A transformer's bolted cover must seal on the tank's welded rim against mineral oil between -25 and 100 C, at up to 35 kPa. Measured from the tank's centre, the flat rim begins at 365 across and 750 along, where the wall's weld seam lies; steel stop bars, 8 high, begin at 398 and 783, and the cover is drawn down onto them by 44 M12 bolts that pass through the bars. The seal works in the space between seam and bars, must make up for a rim that is not quite flat, and is needed 200 times a year.

The seal is one closed frame of NBR, which stands hot mineral oil. Being in one piece, it has no joints at the corners to leak. It is cut from sheet by water jet, as a die over 1.5 m long would not pay at 200 a year, and a laser would char the edge of rubber this thick and leave soot for the oil to wash off.

The sheet is 10 thick and the stops are 8 high, so the rubber is squeezed by 20% however hard the bolts are tightened. Those 2 mm also cover an uneven rim: over a dip of 0.5 there is still 1.5 of squeeze.

Rubber keeps its volume, so it needs somewhere to go. The frame is 25 wide and spreads to 25 x 10 / 8 = 31, about 3 on each side. It therefore lies 4 from the weld seam and 4 from the stop bars. Because it lies wholly inside the bolts, it needs no holes.

The model, in build123d:

```python
"""Cover gasket. A narrow frame inside the bolts, with room to bulge on both sides"""

from build123d import *

TANK_W = 730
TANK_L = 1500
COVER_GASKET_W, COVER_GASKET_T, COVER_GASKET_OFF = 25, 10, 4  # 6 kN on each bolt squeeze it to the stops

with BuildPart() as part:
    with BuildSketch():
        for off, mode in ((COVER_GASKET_OFF + COVER_GASKET_W, Mode.ADD), (COVER_GASKET_OFF, Mode.SUBTRACT)):
            RectangleRounded(TANK_W + 2 * off, TANK_L + 2 * off, off, mode=mode)
    extrude(amount=COVER_GASKET_T)

result = part.part
```
